In an air-operated clamp, a block joins the piston rod to a 5 mm cross pin that moves both jaws, pushing with 295 N and pulling with 264 N. Taking the pin's axis as datum, the rod's flat end, up to 8 mm in diameter, bears 8.5 mm behind it, and an M5 screw comes out of the rod and reaches 5.3 mm farther forward, with a preload of about 3,000 N. The jaw tails slide past on both sides with 8.3 mm between them, and at the forward end of the stroke a jaw hub stands 5 mm ahead of the pin's axis; the place is greased but open to press-shop dirt, and 4,000 blocks are needed a year.

The gap between the tails sets the thickness: 8 mm leaves 0.15 mm on each side. In front of the pin the block ends in a half round of 4.5 mm radius, which clears the jaw hub by 0.5 mm and leaves 2 mm of metal round the 5 mm hole. The section beside the hole carries only 264 / (2 × 2 × 8) = 8 MPa.

The screw decides the material. It has 5.3 mm of thread to hold 3,000 N, with 1.5 mm of wall at the thinnest side, so the block is alloy steel 42CrMo4. It is milled from pre-hardened flat bar, which avoids distortion from a later hardening.

The M5 thread is tapped from the rear face on the axis and runs out into the cross hole, so there is no blind bottom to tap against. The cross hole is reamed, and its edges are broken by 0.3 mm so the pin enters easily.

The model, in FreeCAD:

```python
"""Jaw driver."""

import FreeCAD as App
import Part
from FreeCAD import Vector

DRIVE_D = 5
SCREW_D = 5
EDGE_BREAK = 0.3
THREAD_MOUTH = 0.2
DRIVER_T, DRIVER_W, DRIVER_L, DRIVER_THREAD = 8, 9, 8.5, 8  # length: rear face to pin


def drill_form(d, depth):
    """A drilled hole down from z = 0, with a chamfered mouth and a flat bottom."""
    r = d / 2
    hole = Part.makeCylinder(r, depth - THREAD_MOUTH, Vector(0, 0, -depth))
    mouth = Part.makeCone(r, r + THREAD_MOUTH, THREAD_MOUTH, Vector(0, 0, -THREAD_MOUTH))
    return hole.fuse(mouth)


def driver_outline(z):
    r = DRIVER_W / 2
    right, left = Vector(r, 0, z), Vector(-r, 0, z)
    rear_left, rear_right = Vector(-r, -DRIVER_L, z), Vector(r, -DRIVER_L, z)
    return Part.Face(Part.Wire([
        Part.Arc(right, Vector(0, r, z), left).toShape(),
        Part.LineSegment(left, rear_left).toShape(),
        Part.LineSegment(rear_left, rear_right).toShape(),
        Part.LineSegment(rear_right, right).toShape(),
    ]))


outline, tapped = driver_outline(-DRIVER_T / 2), drill_form(SCREW_D, DRIVER_THREAD)
driver = outline.extrude(Vector(0, 0, DRIVER_T))
driver = driver.cut(Part.makeCylinder(DRIVE_D / 2, DRIVER_T, Vector(0, 0, -DRIVER_T / 2)))
rims = [e for e in driver.Edges
        if isinstance(e.Curve, Part.Circle) and abs(e.Curve.Radius - DRIVE_D / 2) < 1e-6]
driver = driver.makeChamfer(EDGE_BREAK, rims)
tapped.Placement = App.Placement(Vector(0, -DRIVER_L, 0), App.Rotation(Vector(1, 0, 0), 90))
driver = driver.cut(tapped)

result = driver
Part.show(result)
```
